Shredded brush leaves a mulcher's deck through an opening in its flat rear wall, and this part covers that opening so stones don't fly out. Taking the wall's lower edge as the datum, the opening is 360 mm wide and reaches from there to 102 mm up. Four M8 bolts sit 137 mm up, at 40 and 170 mm either side of the middle, under a steel strip of 400 x 30 mm. Mulch must push its way out, and the part must close again by itself. A cross beam of the frame runs behind the opening: as the deck is raised from its lowest to its highest cut, the gap from wall to beam shrinks from 95 to 57 mm, and the beam's underside goes from 72 mm above the datum to 8 mm below it. It meets stones, wet and stubble. One goes on each of 120 machines a year.

It has to give way to mulch and fall shut again thousands of times, so a hinged plate with a spring would clog; a sheet of natural rubber is hinge and door in one. I take 5 mm, laser-cut, with no tool to pay for.

At 400 mm it overlaps the opening by 20 mm on each side, so it still covers the opening when it hangs a little askew. It is 152 mm high: the lower edge is level with the wall's, where it doesn't drag before the deck does, and the upper edge is level with the top of the strip. The four 9 mm holes lie 15 mm below that edge, on the strip's middle line, where the rubber is clamped all round them. Corners are rounded to 6 mm against tearing. The beam stops its swing at about 60 degrees with the deck at its lowest and 25 degrees at its highest, where some 50 mm is left for mulch to drop through; whether it clogs there must be tested. How well it stops stones must be tested.

The model, in CadQuery:

```python
"""Flap. z points up, with the wall's lower edge at z = 68; y points to the rear from the wall's outer face."""

import cadquery as cq

CLEAR = {3: 3.4, 4: 4.5, 5: 5.5, 6: 6.6, 8: 9, 10: 11, 12: 13.5, 16: 17}  # clearance holes
SKIRT_LOW = 68
FLAP_W = 400
FLAP_T = 5
FLAP_Z = 205
FLAP_HOLES = (-170, -40, 40, 170)
STRIP_W = 30

flap_top = FLAP_Z + STRIP_W / 2

holes = (
    cq.Workplane("XZ")
    .pushPoints([(x, FLAP_Z) for x in FLAP_HOLES])
    .circle(CLEAR[8] / 2)
    .extrude(-FLAP_T)
)

flap = (
    cq.Workplane("XZ")
    .moveTo(0, (SKIRT_LOW + flap_top) / 2)
    .rect(FLAP_W, flap_top - SKIRT_LOW)
    .extrude(-FLAP_T)
    .edges("|Y")
    .fillet(6)
    .cut(holes)
)

result = flap
```
